Three small direct-drive motors move a drone's camera. Design their rotating output. Heights run from the motor's mounting face toward the output.

Two bearings, 6 x 10 x 3 mm, sit at 0 to 3 and 5.5 to 8.5. A wave washer, 0.3 mm when fitted, preloads them from below and is held by a DIN 6799 size 5 clip, 0.7 mm thick. An encoder magnet, 6 mm bore and 2 mm long, sits under the clip; the shaft may reach down to -3.5. The magnet ring, 26 mm outside and 24 mm inside, ends at 10.5. The windings inside it end at 9.2 and the bearing tube at 9.5.

The driven part bolts on at 13.5 with three M2 screws on an 8 mm radius. Four leads of 0.8 mm must pass through the axis. Peak torque is 0.05 N m, and the camera assembly weighs 0.27 kg. 300 a year.

Shaft and flange in one piece need no joint to run true, and everything but the screw holes is round. So I turn it from 6061 in the lathe, drill and tap three M2 holes, and anodise it with the fits masked.

The shaft is 5.98 mm, a sliding fit for bonding in the bearings, and ends at -3.5. Its 3.8 mm bore takes the four leads with a thin liner. The clip's groove, 5 mm at its floor, still leaves 0.6 mm of wall; only the preload and the camera assembly's weight, a few newtons, act there.

A 7.2 mm shoulder at 8.5 bears on the upper bearing's inner ring. The flange is 26 mm across and 3 mm thick, flush with the magnet ring. Under it a short spigot, 23.94 mm across and 0.7 mm high, centres that ring for bonding. The spigot's underside is at 9.8, which clears the windings by 0.6 mm and the bearing tube by 0.3 mm.

The part in build123d (millimetres):

```python
"""Drive hub. Output flange and hollow shaft in one; the groove is for a DIN 6799 5 clip."""

import math
from build123d import *

DRIVE_D = 26
DRIVE_LENGTH = 13.5
DRIVE_LIP = 8.5
DRIVE_RING_BORE = 24
DRIVE_DISC = 3
DRIVE_SHAFT_D = 6
DRIVE_SHAFT_BORE = 3.8
DRIVE_SHAFT_PLAY = 0.02
DRIVE_TAIL = 3.5
CLIP_THICK = 0.7
CLIP_GROOVE_D = 5
CLIP_GROOVE = 0.75
DRIVE_SHOULDER_D = 7.2
DRIVE_SPRING = 0.3
DRIVE_HUB_SCREW_R = 8
DOWN = (0, 0, -1)
ON_BASE = (Align.CENTER, Align.CENTER, Align.MIN)


def ring_of(radius, count, start=0):
    return [(radius * math.cos(math.radians(start + 360 * k / count)), radius * math.sin(math.radians(start + 360 * k / count))) for k in range(count)]


def at_height(places, z):
    return [(x, y, z) for x, y in places]


def peg(places, along, d, length, mode=Mode.ADD):
    """A round boss from each place, along a direction."""
    with Locations(*[Plane(origin=place, z_dir=along) for place in places]):
        Cylinder(d / 2, length, align=ON_BASE, mode=mode)


def drill(places, along, d, depth):
    peg(places, along, d, depth, Mode.SUBTRACT)


def spin(points, mode=Mode.ADD, plane=Plane.XY):
    """Revolves (radius, height) points about the plane's normal."""
    with BuildSketch(Plane(plane.origin, x_dir=plane.x_dir, z_dir=-plane.y_dir)) as section:
        Polygon(*points, align=None)
    revolve(section.sketch, Axis(plane.origin, plane.z_dir), mode=mode)


def sleeve(outer, inner, z0, z1, mode=Mode.ADD):
    spin([(inner / 2, z0), (outer / 2, z0), (outer / 2, z1), (inner / 2, z1)], mode)


DRIVE_HUB_SCREWS = ring_of(DRIVE_HUB_SCREW_R, 3, 60)
DRIVE_HUB_Z = DRIVE_LENGTH - DRIVE_DISC
DRIVE_SHAFT_R, DRIVE_SPIGOT_R = (DRIVE_SHAFT_D - DRIVE_SHAFT_PLAY) / 2, DRIVE_RING_BORE / 2 - 0.03
DRIVE_HUB_OUTSIDE = [(DRIVE_SHAFT_R - 0.3, -DRIVE_TAIL), (DRIVE_SHAFT_R, 0.3 - DRIVE_TAIL), (DRIVE_SHAFT_R, DRIVE_LIP), (DRIVE_SHOULDER_D / 2, DRIVE_LIP), (DRIVE_SHOULDER_D / 2, DRIVE_HUB_Z - 0.7), (DRIVE_SPIGOT_R, DRIVE_HUB_Z - 0.7), (DRIVE_SPIGOT_R, DRIVE_HUB_Z), (DRIVE_D / 2, DRIVE_HUB_Z), (DRIVE_D / 2, DRIVE_LENGTH)]

with BuildPart() as hub:
    spin([(DRIVE_SHAFT_BORE / 2, -DRIVE_TAIL), *DRIVE_HUB_OUTSIDE, (DRIVE_SHAFT_BORE / 2, DRIVE_LENGTH)])
    sleeve(DRIVE_D, CLIP_GROOVE_D, -DRIVE_SPRING - CLIP_THICK, CLIP_GROOVE - CLIP_THICK - DRIVE_SPRING, Mode.SUBTRACT)
    drill(at_height(DRIVE_HUB_SCREWS, DRIVE_LENGTH), DOWN, 2, DRIVE_DISC + 1)

result = hub.part
```
